This piece ties the front of a rack unit together: front panel, handles, outer covers and the metal plate that serves as chassis.

Origin: centre of the plane in which the ribs on the front panel's back end; y runs backwards.
- Front panel: its ribs, 4.5 mm high, run along the top and bottom edges. Between them its back lies at y = -3, which leaves room for screw heads. Beyond x = ±80 the rack ears' tongues, 3 mm thick, fill this recess; the handle screws clamp them against the frame.
- Chassis plate: 213 wide, 16 thick, centred on z = 0, front edge at y = 1.5. A notch in the middle of that edge, 110 wide and 30 deep, clears the circuit board. M4 threads in that edge at x = ±62 and ±73.
- Handle screws: M5 at x = ±91.5, z = ±51.5, put in from behind.
- Covers: inside 213 x 127 mm. Their M3 screws come in at y = 30, on top at x = -68, 7 and 82, on the floor at x = 68, -7 and -82. They need threads to go into. One M4 screw in each side also ties the covers to the chassis plate.
- A circuit board, 80 x 54 mm, centred at x = 8, z = 11, occupies y = 0 to 1.6.

Each handle may be pulled forward with 200 N. The frame is part of the earth path. We make 500 units a year.

Only 1.5 mm of depth is free between the panel's ribs and the chassis plate, so the frame is a sheet of that thickness, bent into a shallow pan. DC01 steel is laser-cut, bent and zinc-plated, which keeps the earth contacts conductive.

Four flanges, 37 mm deep, lie against the inside of the covers and stiffen the wall. The upper and lower ones carry six M3 clinch nuts in 4.2 mm holes, 7 mm from the edge. The corners stay open, so nothing needs welding.

Each side flange is cut away over 18 mm of height, which lets the chassis plate through with 1 mm above and below. A window of 84 x 58 mm clears the circuit board by 2 mm all round.

With both handles pulled and the covers off, the four M4 screws must hold all 400 N. The handles pull outside them, so the outer two take up to 200 x 29.5 / 11 = 536 N each, which an M4 screw bears easily.

The wall does not. The handle screws sit 51.5 mm above and below that row, where window, holes and side cuts leave 98 mm of sheet. 200 N x 51.5 mm on a section of 98 x 1.5² / 6 = 36.8 mm³ gives 280 N/mm², and DC01 may yield from 140. So the handles must be pulled only with the covers screwed on: these hold the upper and lower flanges, 12 mm from the handle screws, and take most of the pull. The wall's flexing should be tested in that state, with 200 N on each handle.

The model, in OpenSCAD:

```openscad
// Front frame.

$fn = 96;

WIDTH = 216;
HEIGHT = 130;
SHEET = 1.5;
SIDE = WIDTH / 2;
TOP = HEIGHT / 2;
FRONT_ROW_Y = 36;
FRONT_ROW = [for (x = [-68, 7, 82]) [x, FRONT_ROW_Y]];
FLANGE_EDGE = 7;  // from a screw to the edge of its flange
CLEAR_4 = 4.5;
CLEAR_5 = 5.5;
CLINCH_3 = 4.2;
PANEL_T = 3;
EAR_T = 3;
FRAME_Y = PANEL_T + EAR_T;
HANDLE_X = 91.5;
HANDLE_PITCH = 103;
DECK = 8;
FRAME_SCREWS = [-73, -62, 62, 73];
STATUS = [80, 54];
STATUS_AT = [8, 11];
UP = [0, 0, 0];
DOWN = [0, 180, 0];
FRONT = [90, 0, 0];
eps = 0.01;

// Places on the front wall, given as [x, z].
module upright(points) {
    for (p = points)
        translate([p[0], 0, p[1]]) rotate(FRONT) children();
}

module top_and_bottom(points) {
    for (p = points) {
        translate([p[0], p[1], TOP]) rotate(UP) children();
        translate([-p[0], p[1], -TOP]) rotate(DOWN) children();
    }
}

module hole(d, depth = 4) {
    translate([0, 0, -depth]) cylinder(d = d, h = depth + eps);
}

module window(size, radius, depth = 4) {
    linear_extrude(2 * depth, center = true)
        offset(r = radius)
            square([size[0] - 2 * radius, size[1] - 2 * radius], center = true);
}

// A flat-topped profile on y = 0 with its two lower corners rounded.
module trough(half, depth, radius) {
    hull() {
        for (i = [-1, 1])
            translate([i * (half - radius), radius]) circle(radius);
        translate([-half, depth - 1]) square([2 * half, 1]);
    }
}

// A strip of sheet with both ends bent up, to an inside radius of one thickness.
module folded(half, depth, t, width) {
    linear_extrude(width, center = true)
        difference() {
            trough(half, depth, 2 * t);
            translate([0, t]) trough(half - t, depth, t);
        }
}

// An end wall on y = 0 with four flanges that lie inside the covers.
module pan(depth) {
    folded(SIDE - SHEET, depth, SHEET, HEIGHT - 8 * SHEET);
    rotate([0, 90, 0])
        folded(TOP - SHEET, depth, SHEET, WIDTH - 8 * SHEET);
}

difference() {
    pan(FRONT_ROW_Y + FLANGE_EDGE - FRAME_Y);

    translate([0, -FRAME_Y, 0]) top_and_bottom(FRONT_ROW) hole(CLINCH_3);
    upright([for (i = [-1, 1], k = [-1, 1]) [i * HANDLE_X, k * HANDLE_PITCH / 2]])
        hole(CLEAR_5);
    upright([for (x = FRAME_SCREWS) [x, 0]]) hole(CLEAR_4);
    upright([STATUS_AT]) window([STATUS[0] + 4, STATUS[1] + 4], 3);
    // the chassis plate passes the side flanges
    upright([[-SIDE, 0], [SIDE, 0]]) window([16, 2 * DECK + 2], 2, depth = 50);
}
```
